When the latch of a drive tray lets go, this spring swings the handle out for the fingers. With the tray out of its bay, it holds the handle fully open.

Datum: the hinge axis; heights from the tray's underside. In mm:
- Pin 2 mm across; the handle's hub leaves heights 5.4 to 11.6 free round it.
- The housing offers a flat bar 2.6 behind the axis, from 13.6 to 16.5 left of it.
- The handle offers its inner face, 3.5 in front of the axis when shut, from 6 to 8 left of it.
- The handle turns 48° from shut to open.
- Torque: at least 2.5 N·mm with the handle open, at most 15 N·mm shut.

300,000 a year, for 200 swaps each, in indoor air.

A torsion spring round the pin needs no room of its own. I take 0.5 mm stainless spring wire, 302, wound to a mean diameter of 2.8 mm. The bore is 2.3 mm and still clears the pin when the handle shuts and winds it tighter.

About 8.3 turns at 0.6 mm pitch make it 5.5 mm high in the 6.2 mm space. The legs bend too, and count as (15 + 7.2) / (3π × 2.8) = 0.84 turn more. The rate is 190,000 × 0.5⁴ / (64 × 2.8 × 9.14) = 7.25 N·mm per radian. Wound 25° on fitting, it gives 3.2 N·mm with the handle open and 9.2 N·mm shut, at about 860 MPa on the inside of the coil, where the curvature adds 15%.

The legs leave from opposite ends of the coil. The upper one, 15 mm long, lies on the housing; the lower one, 7.2 mm, on the handle. The shape drawn is the fitted one, with the handle open.

The model, in CadQuery:

```python
"""Handle spring."""

from math import asin, atan2, cos, degrees, hypot, radians, sin
import cadquery as cq

GRILLE_Y = -6
PIVOT = (30.6, -8.6)
OPEN = 48
BACK_Y = -3.5
WIRE = 0.5
WIND_R = 1.4
WIND_PITCH = 0.6
WIND_TURNS = 8
WIND_TOP = 11
FIXED_LEG, MOVING_LEG = 15, 7.2


def leg_angle(length, wall):
    """How far a leg of the handle spring leans out to reach a wall that far from the pin."""
    return degrees(asin((wall - WIRE / 2) / hypot(WIND_R, length)) - atan2(WIND_R, length))


FIXED_LEAN, MOVING_LEAN = leg_angle(FIXED_LEG, GRILLE_Y - PIVOT[1]), leg_angle(MOVING_LEG, -BACK_Y)
WIND_ANGLE = 360 * WIND_TURNS + 180 - FIXED_LEAN - MOVING_LEAN - OPEN


def leg(length, angle):
    """A leg that points along -x, turned by the angle about the pin."""
    return cq.Vector(-length * cos(radians(angle)), -length * sin(radians(angle)), 0)


def handle_spring_path():
    """From the tip that lies on the housing, round the pin, to the tip on the handle."""
    height = WIND_ANGLE / 360 * WIND_PITCH
    helix = cq.Wire.makeHelix(WIND_PITCH, height, WIND_R, cq.Vector(0, 0, WIND_TOP - height))
    turn = cq.Location((0, 0, 0), (0, 0, 1), 90 - FIXED_LEAN - WIND_ANGLE)
    coil = helix.moved(turn).Edges()[0]
    bottom, top = coil.startPoint(), coil.endPoint()
    fixed, moving = leg(FIXED_LEG, -FIXED_LEAN), leg(MOVING_LEG, MOVING_LEAN + OPEN)
    return [cq.Edge.makeLine(top + fixed, top), coil, cq.Edge.makeLine(bottom, bottom + moving)]


path = cq.Wire.assembleEdges(handle_spring_path())
spring = (
    cq.Workplane(cq.Plane(origin=path.startPoint(), normal=path.tangentAt(0)))
    .circle(WIRE / 2)
    .sweep(path, isFrenet=True, transition="transformed")
)

result = spring
```
